Each cell of a sealed lead-acid battery must release surplus gas and never breathe air in. This part does that on top of the cell's vent tube.

1. The tube is 8.5 mm in outer diameter, 8.4 mm at the mouth, with a bore of 5.3 mm there. It stands 4.5 mm above the floor of a round well 14 mm wide.
2. A fixed cross-shaped stop is 1.3 mm above the tube's mouth. Its arms are 1 mm wide, and the quarters between them are open. It must not press on the part at rest, but must keep it from coming off.
3. It opens at between 15 and 39 kPa, closes by itself, and seals against vacuum.
4. It meets acid mist at 0 to 40 °C for the battery's life.
5. It is pushed on by machine, three million times a year.

Rubber can be seal and spring at once, so a plain cap replaces a valve with moving parts. EPDM bears acid mist; I take it soft, at 40 Shore A, and compression mould it. The mould parts at the end of the skirt, so flash stays away from the sealing faces.

The bore is 7.8 mm, which stretches by 0.6 to 0.7 mm over the tube. With a 0.9 mm wall I estimate that the grip lets go at about 27 kPa, near the middle of the range; that is to be tested. Vacuum pulls crown and skirt tighter.

Overall height is 4.7 mm. The crown takes 0.9 mm of the 1.3 mm under the stop, so the cap rests free and can lift by 0.4 mm, and further between the arms. The skirt reaches 3.8 mm down the tube and ends 0.7 mm above the well's floor, where gas can escape. The top edge is rounded to 0.5 mm.

CAD program (OpenSCAD, mm):

```openscad
// Valve cap. Drawn unstretched; the crown rests on the tube's mouth at z = 0.

$fn = 96;

EDGE_R = 0.5;
CAP_BORE = 7.8;
CAP_WALL = 0.9;
CAP_H = 4.7;  // in 40 Shore A, its grip lets go at about 27 kPa

module cap() {
    r = CAP_BORE / 2 + CAP_WALL;
    difference() {
        rotate_extrude()
            polygon(concat(
                [[0, CAP_WALL - CAP_H], [r, CAP_WALL - CAP_H]],
                [for (a = [0 : 5 : 90])
                    [r - EDGE_R + EDGE_R * cos(a), CAP_WALL - EDGE_R + EDGE_R * sin(a)]],
                [[0, CAP_WALL]]
            ));
        translate([0, 0, -CAP_H])
            cylinder(d = CAP_BORE, h = CAP_H);
    }
}

cap();
```
